This piece carries a microscope's stage up and down the column. Heights count from the focus pinion's axis, with the slide 2 mm above its lower stop.

- Column's way: 9 mm deep, 20 mm wide at the mouth, 30° flanks widening inward, greased cast aluminium. On the +y side a gib takes 2.8 mm of the width.
- Rack, 8 mm wide, against the slide's back, with M3 threads at -10 and +6.
- Stage bracket against the front, with M4 screws at -35.5 and +13.5. It must not rub on the column's face.
- End stops: a face at -48 and a screw tip at +43.2. Travel between them: at least 10 mm.
- Loads: 2 N·m of tilt from the stage, 180 N along the rack when forced.
- Yearly need: 20,000.

A long piece of constant section that slides on greased aluminium suits an extrusion: 6061-T6, milled on the ways and hard anodised against wear.

The stops are 91.2 mm apart. A length of 80.5 mm leaves 10.7 mm of travel and uses the rest for guidance. The 2 N·m tilt then becomes about 37 N near each end (2000 / 54).

The section is a dovetail with 30° flanks, cut back 2.8 mm on the +y side for the gib. The gib sets the fit, so the width needs no close tolerance. A 1 mm upright land blunts the sharp rear edges.

The slide is 9.5 mm thick in a 9 mm way, so its front stands 0.5 mm proud and the bracket clears the column. The rack's two M3 screws enter from the front with sunk heads, which lets the bracket lie flat over them. The M4 threads run through the full thickness.

The part in CadQuery (millimetres):

```python
"""Focus slide.

z counts up from the table the microscope stands on; the focus pinion's axis lies at FOCUS_Z.
x counts forward from the optical axis.
"""

from math import radians, tan
import cadquery as cq

GIB_ROOM = 2.8
COLUMN_FRONT = -60
WAY_FLOOR, WAY_HALF, WAY_ANGLE = -69, 10, 30  # greased dovetail
SLIDE_FRONT = -59.5
SLIDE_LOW = 61.5
SLIDE_TOP = 142
RACK_SCREWS = (-10, 6)
BRACKET_SCREWS = (72, 121)
FOCUS_Z = 107.5


def slope(angle):
    return tan(radians(angle))


def way_half(x):
    return WAY_HALF + (COLUMN_FRONT - x) * slope(WAY_ANGLE)


def slide_section():
    near, far = [
        [(x, way_half(max(x, WAY_FLOOR + 1)) - less) for x in (WAY_FLOOR, WAY_FLOOR + 1, SLIDE_FRONT)]
        for less in (0, GIB_ROOM)
    ]
    return far + [(x, -y) for x, y in near[::-1]]


front = cq.Workplane("YZ", origin=(SLIDE_FRONT, 0, 0))

slide = (
    cq.Workplane("XY", origin=(0, 0, SLIDE_LOW))
    .polyline(slide_section())
    .close()
    .extrude(SLIDE_TOP - SLIDE_LOW)
)

# Clearance holes for ISO 10642 countersunk screws, M3
slide = (
    slide.copyWorkplane(front)
    .pushPoints([(0, FOCUS_Z + z) for z in RACK_SCREWS])
    .cskHole(3.4, 2.24 * 3, 90)
)

# Tapped M4 through
slide = (
    slide.copyWorkplane(front)
    .pushPoints([(0, z) for z in BRACKET_SCREWS])
    .hole(4)
)

result = slide
```
